- Closes an opening in the side of a robot's hollow cast arm, to keep dust and fingers out. Nothing moves inside.
- Positions are from the opening's centre.
- Opening: 66 × 92 mm, corners of 14 mm radius.
- Around it, a machined pad of 102 × 130 mm with four M5 threads, 9 mm deep, at 42 mm to each side and 56 mm above and below.
- A 28 mm cable conduit runs along one long edge, 17 mm off the pad. Its middle is over the pad's edge, so it covers the two threads on that side. It is flexible, and free between saddles 560 mm apart. Cover and screw heads must stay below it.
- Loads: only knocks and the arm's own motion.
- Indoor use, visible, removed rarely.
- 150 a year.

With no pressure and no load behind it, a flat plate is enough. It is cut by laser from 2 mm DC01 sheet and needs no tooling or bends. It stands 2 mm proud of the pad, where edges left square would cut a hand and wear through the paint. So its outline is broken by 0.4 mm on both faces before coating. The holes are only deburred, as the screw heads and the pad cover their edges. The sheet's 2 mm thickness resists a knock across the 66 mm opening. With 5 mm screw heads on top it stands 7 mm high, well under the conduit. But the conduit leaves only 13 mm above the two heads on its side, too little for a hex key. To take the cover off, first push the conduit 10 mm outward, or free it from a saddle.

The plate is 102 × 130 mm, the size of the pad, so no edge stands out to catch. It overlaps the opening by 18 mm at the sides and 19 mm at top and bottom. Its corners have a 6 mm radius.

Four 5.5 mm holes match the threads, with 0.25 mm all round the screws. Some 0.08 mm of powder on the holes' walls leaves 0.17 mm each way for the positions to differ, which is enough for laser-cut holes and machined threads. They are clearance holes, so the plate is powder-coated all over without masking.

The part in build123d (millimetres):

```python
"""Arm cover."""

import math
from build123d import *

LEAD = 0.8  # lead-in chamfer of seats
EDGE_BREAK = 0.4  # on the cut edges that a hand meets
CLEARANCE = {3: 3.4, 4: 4.5, 5: 5.5, 6: 6.6, 8: 9, 10: 11, 12: 13.5, 16: 17.5, 20: 24}
UP = (0, 0, 1)
DOWN = (0, 0, -1)


def grid(us, vs):
    return [(u, v) for u in us for v in vs]


def rectangle(u0, u1, v0, v1, r):
    return [(u0, v0, r), (u1, v0, r), (u1, v1, r), (u0, v1, r)]


def centred(size, r, at=(0, 0)):
    return rectangle(at[0] - size[0] / 2, at[0] + size[0] / 2, at[1] - size[1] / 2, at[1] + size[1] / 2, r)


COVER_SIZE = (102, 130)
COVER_SCREWS = grid((-42, 42), (-56, 56))
ARM_COVER_T = 2


def level(z):
    return Plane.XY.offset(z)


def outline(corners, inset=0.0):
    """The face within rounded corners, or a circle, drawn in by inset."""
    if not isinstance(corners, list):
        return Face(Wire.make_circle(corners[2] - inset, Plane((corners[0], corners[1], 0))))
    points = [Vector(u, v) for u, v, _ in corners]
    hand = math.copysign(1, sum(a.cross(b).Z for a, b in zip(points, points[1:] + points[:1])))
    bends = []
    for k, (point, (_, _, r)) in enumerate(zip(points, corners)):
        into, out = (point - points[k - 1]).normalized(), (points[(k + 1) % len(points)] - point).normalized()
        turn = math.atan2(into.cross(out).Z, into.dot(out))
        inward = (out - into).normalized()
        point += inward * (inset * hand * math.copysign(1, turn) / math.cos(turn / 2))
        r = r and max(r - inset * hand * math.copysign(1, turn), 1)
        run = r * abs(math.tan(turn / 2))
        bends.append((point - into * run, point + inward * (r / math.cos(turn / 2) - r), point + out * run, out, r))
    edges = []
    for (start, middle, end, out, r), following in zip(bends, bends[1:] + bends[:1]):
        if (following[0] - end).dot(out) <= 0:
            raise ValueError(f"two corner radii overlap near {end}")
        if r:
            edges.append(Edge.make_three_point_arc(start, middle, end))
        edges.append(Edge.make_line(end, following[0]))
    return Face(Wire(edges))


def turned(profile):
    """The solid of a profile (r, z) or (r, z, radius) about Z. A negative radius is a chamfer."""
    points, corners = [Vector(corner[:2]) for corner in profile], []
    for k, (u, v, r, *_) in enumerate((*corner, 0) for corner in profile):
        ends = [points[k] + (points[k] - points[j % len(points)]).normalized() * r for j in (k - 1, k + 1)]
        corners += [(end.X, end.Y, 0) for end in ends] if r < 0 else [(u, v, r)]
    with BuildPart() as body:
        revolve(Plane.XZ * outline(corners), Axis.Z)
    return body.part


def edge_chip(cut):
    """What the chamfer mill takes off a rim or a lip; it runs on a little into the air at both ends."""
    inset, low = 2 * EDGE_BREAK, -2 * EDGE_BREAK
    with BuildPart() as chip:
        if isinstance(cut.d, tuple):
            pad = centred(cut.d[:2], cut.d[2])
            extrude(level(low) * outline(pad, -EDGE_BREAK / 2), EDGE_BREAK - low, UP)
            loft([level(low) * outline(pad, -EDGE_BREAK), level(EDGE_BREAK) * outline(pad, inset)], ruled=True, mode=Mode.SUBTRACT)
        else:
            r, way, (start, end) = cut.d / 2, 1 if cut.kind == "rim" else -1, cut.span or (0, 360)
            section = [(r - way * inset, EDGE_BREAK, 0), (r + way * EDGE_BREAK, EDGE_BREAK, 0), (r + way * EDGE_BREAK, low, 0)]
            revolve(Plane.XZ.rotated((0, 0, start)) * outline(section), Axis.Z, end - start)
    return chip.part


def machine(cuts):
    """Takes the rows of a machining table off the part that is being built."""
    for cut in cuts:
        if cut.kind in ("rim", "lip"):
            tool = edge_chip(cut)
        elif cut.kind == "slot":
            with BuildSketch(mode=Mode.PRIVATE) as slot:
                SlotOverall(*cut.d)
            tool = extrude(slot.sketch, cut.depth, DOWN, mode=Mode.PRIVATE)
        elif isinstance(cut.d, tuple):
            w, h, r = (*cut.d, 10)[:3]
            tool = extrude(outline(rectangle(-w / 2, w / 2, -h / 2, h / 2, r)), cut.above, UP, mode=Mode.PRIVATE)
        else:
            r, inner = cut.d / 2, cut.hollow / 2 * (cut.kind == "groove")
            steps = {"seat": [(r + LEAD, 0), (r, -LEAD), (r, -cut.depth)], "mouth": [(r + LEAD, 0), (r - LEAD, -2 * LEAD)]}.get(cut.kind, [(r, cut.above), (r, -cut.depth)])
            if cut.sunk:
                steps[:1] = [(r + cut.sunk + cut.above, cut.above), (r, -cut.sunk)]
            if cut.drilled > cut.depth:
                core = cut.tap_drill / 2 if cut.kind == "tap" else r - 0.1
                steps += [(core, -cut.depth), (core, -cut.drilled)]
            tool = turned([(inner, steps[0][1]), *steps, (inner, steps[-1][1])])
        with Locations(*[flat_on(point, cut.out) for point in cut.at]):
            add(tool, mode=Mode.SUBTRACT)


def flat_on(point, out):
    """A place on a face, with its x along the piece's x (along y on faces that look along x)."""
    x = Vector(0, 1, 0) if abs(out[0]) > 0.99 else Vector(1, 0, 0)
    return Plane(point, x_dir=x - Vector(out).normalized() * x.dot(Vector(out).normalized()), z_dir=out).location


def holes(spots, d):
    return [(u, v, d / 2) for u, v in spots]


def plate(edge, cutouts, thickness, cuts=()):
    with BuildPart() as piece:
        with BuildSketch():
            add(outline(edge))
            add([outline(cutout) for cutout in cutouts], mode=Mode.SUBTRACT)
        extrude(amount=thickness)
        machine(cuts)
    return piece.part


ARM_COVER = (centred(COVER_SIZE, 6), holes(COVER_SCREWS, CLEARANCE[5]), ARM_COVER_T)

with BuildPart() as cover:
    add(plate(*ARM_COVER))
    # the outline on both faces; the holes are only deburred
    chamfer([edge for face in cover.faces().filter_by(Axis.Z) for edge in face.outer_wire().edges()], EDGE_BREAK)

result = cover.part
```
